This turning forearm carries a small robot's wrist and the wires to it, with plugs up to 6 mm wide drawn through; it sees 0.54 N m of bending and 0.25 N m of drive, indoors, 3,000 a year. Measured from the elbow axis toward the wrist, 15 x 21 x 4 bearings sit at -22 to -18 and 17 to 21 mm, a pulley with a 14.95 mm bore lies at -30.7 to -22 mm, with a flat in the bore 6.8 mm from the axis from -30.7 to -25.1 mm and a 15 mm circlip behind it, and the wrist's fork clamps a 16 mm diameter from 113.5 to 126 mm, with 3.5 mm pegs from both sides at 119 mm. A 3 x 1 mm magnet at -9 mm and a 2.5 mm stop pin at 11 mm, standing out to 9 mm radius, face the same side as the flat; between the bearings a fixed lug comes within 7.65 mm of the axis.

Wires must pass through and the wrist must not sag, so this is a tube. I take drawn aluminium, 16 mm outside with an 11 mm bore, which passes the plugs easily. About 3.4 N at the wrist bends it roughly 0.03 mm, and 0.54 N m stresses the 15 mm section to about 2 MPa.

Drawn tube is not true enough for bearings, so the rear part is turned. The two 4 mm lands are 15.01 mm. Between them the tube drops to 14.8 mm, which clears the fixed lug and lets the front bearing slide along to its land, where it meets the 16 mm shoulder. The tail is 14.98 mm, a press fit in the pulley, and has the circlip's groove.

The flat, the peg holes, the pin's hole and the magnet's pocket are milled. The pocket is 1.15 mm deep and leaves 0.75 mm of wall. The tube is then anodised black. The coat adds about 0.01 mm to a diameter, so the lands and the tail are turned that much smaller, and the pin's hole is cut that much larger, to have their stated sizes when finished.

The model, in CadQuery:

```python
"""Forearm tube."""

import cadquery as cq

FOREARM = 169
MAGNET_D = 3
MAGNET_H = 1
METAL_GRIP = 0.02  # the stop pin's hole is this much smaller than the pin
JOURNAL_GRIP = 0.01  # a turned journal is k5 in its bearing

SLEEVE_X0 = -22
TUBE_BEARING, TUBE_BEARING_X = (15, 21, 4), 17
ROLL_HALL_X = -9
ROLL_PIN_D = 2.5
ROLL_PIN_X = 11
ROLL_PLATE_T = 2.5
ROLL_PLATE_X = SLEEVE_X0 - ROLL_PLATE_T
TUBE_D, TUBE_BORE, TUBE_END = 16, 11, -43
PULLEY_W = 5.6
ROLL_PULLEY_X = ROLL_PLATE_X - 0.6  # front face of the pulley's toothed part; its hub runs on to SLEEVE_X0
TUBE_CLIP_X = ROLL_PULLEY_X - PULLEY_W
TUBE_TAIL = TUBE_CLIP_X - 2.2
TUBE_FLAT, TUBE_FLAT_END, TUBE_POCKET = 6.8, SLEEVE_X0 - 0.5, (MAGNET_D + 0.1, MAGNET_H + 0.15)
CLIP_GROOVE = (14.3, 1.1)  # DIN 471 for a shaft of 15
TUBE_RELIEF = 14.8
TUBE_TAIL_D = 14.98
PEG_X, PEG_D = -50, 3.5

journal, shoulder, end, r = (TUBE_BEARING[0] + JOURNAL_GRIP) / 2, TUBE_BEARING_X + TUBE_BEARING[2], FOREARM + TUBE_END, TUBE_D / 2
tail, relief, rear = TUBE_TAIL_D / 2, TUBE_RELIEF / 2, SLEEVE_X0 + TUBE_BEARING[2]

tube = (
    cq.Workplane("YZ")
    .polyline([
        (TUBE_BORE / 2, TUBE_TAIL),
        (tail - 0.4, TUBE_TAIL),
        (tail, TUBE_TAIL + 0.4),
        (tail, TUBE_FLAT_END),
        (journal, SLEEVE_X0),
        (journal, rear),
        (relief, rear + 1),
        (relief, TUBE_BEARING_X - 1),
        (journal, TUBE_BEARING_X),
        (journal, shoulder),
        (r, shoulder),
        (r, end - 0.4),
        (r - 0.4, end),
        (TUBE_BORE / 2, end),
    ])
    .close()
    .revolve(360, (0, 0, 0), (0, 1, 0))
)

pin_hole = cq.Workplane("YZ", origin=(-10, 0, ROLL_PIN_X)).circle((ROLL_PIN_D - METAL_GRIP) / 2).extrude(10)
clip_groove = (
    cq.Workplane("XY", origin=(0, 0, TUBE_CLIP_X - CLIP_GROOVE[1]))
    .circle(10)
    .circle(CLIP_GROOVE[0] / 2)
    .extrude(CLIP_GROOVE[1])
)
# flat for the pulley
flat = (
    cq.Workplane("XY", origin=(-10, -6, TUBE_TAIL - 1))
    .box(10 - TUBE_FLAT, 12, TUBE_FLAT_END - TUBE_TAIL + 1, centered=False)
)
peg_hole = cq.Workplane("YZ", origin=(0, 0, FOREARM + PEG_X)).circle(PEG_D / 2).extrude(10, both=True)
magnet_pocket = (
    cq.Workplane("YZ", origin=(-10, 0, ROLL_HALL_X))
    .circle(TUBE_POCKET[0] / 2)
    .extrude(10 + TUBE_POCKET[1] - relief)
)

result = tube.cut(pin_hole).cut(clip_groove).cut(flat).cut(peg_hole).cut(magnet_pocket)
```
